- A travelling machine has two axles built on one welding jig. This part is the bearing housing at the middle of each.
- Datum: the rocking axis, at the axle's middle.
- It passes through two upright plates, 10 mm thick and 128 mm apart inside. Their holes are cut to suit; the plates end 65 mm above the axis, and 15 mm must remain.
- Front axle: rocks 10° each way on a 50 mm pin, in two bushes 56 mm outside and 50 mm long. Its hangers stand 150 mm apart.
- Rear axle: fixed between hangers 148 mm apart, without pin or bushes.
- Load: 60 kN across the axis, bumps included.
- Mud and wash water.
- 120 a year.

One tube for both axles keeps the jig and the stock simple, so the tighter rear hangers set its length: 148 mm. There it touches both, but its ends lie flush in the plates' holes, where no torch reaches them once the hangers are on. So the plates are welded to the hangers, along the edges where they overlap. At the front the tube leaves 1 mm on each side for rocking.

It is turned from S355, which welds to the plates without preheating at this size. The finished bore is 56 mm H7 for the pressed bushes. Their bearing pressure is 60,000 / (2 x 50 x 50) = 12 MPa. The outside is 80 mm, which gives a 12 mm wall behind the press fit and leaves 25 mm of plate above the hole. The outer edges have a 1 mm chamfer, which helps the tube through the plates.

The lathe leaves the bore at 55 mm. The welds to the plates lie right over the bushes' seats and can pull it in by more than the few hundredths that a press fit allows, so it is bored in line to 56 mm H7 once the front axle is welded. Its chamfers are turned to 1.5 mm, of which boring leaves 1 mm to lead the bushes in.

The front bushes have no seals, and mud and wash water reach them through the 1 mm gaps. So the wall has an M8 x 1 hole at mid-length, between the bushes, for a grease nipple: fresh grease, pumped in after each wash until it shows at both ends, drives the dirt out. The tube is welded in with this hole on top, where a grease gun reaches it between the plates, and the nipple goes in after boring. The rear axle needs neither: there the bore stays at 55 mm and the hole empty.

The part in CadQuery (millimetres):

```python
"""Rock tube, as turned. Its axis is z, and one end lies at z = 0; the brief's datum, the axle's middle, is at z = 74. Up is -x."""

import cadquery as cq

ROCK_BUSH = 56
ROCK_TUBE = 80
AXLE_GAP = 128
AXLE_T = 10
AXLE_HALF = AXLE_GAP / 2 + AXLE_T
LINE_BORE_STOCK = 1  # what the lathe leaves in the bore's diameter; the front axle's is bored to 56 H7 after welding
M8 = 8  # a tapped hole is drawn at its thread's outside diameter

inside = ROCK_BUSH - LINE_BORE_STOCK
outside = ROCK_TUBE
length = 2 * AXLE_HALF
edge = 1
lead = edge + LINE_BORE_STOCK / 2  # boring leaves 1 mm of it

a, b = inside / 2, outside / 2

tube = (
    cq.Workplane("XZ")
    .polyline([
        (a + lead, 0), (b - edge, 0), (b, edge), (b, length - edge),
        (b - edge, length), (a + lead, length), (a, length - lead), (a, lead),
    ])
    .close()
    .revolve(360, (0, 0), (0, 1))
)

# tapped M8 x 1 for a grease nipple
nipple = cq.Workplane("YZ", origin=(0, 0, length / 2)).circle(M8 / 2).extrude(-outside)

result = tube.cut(nipple)
```
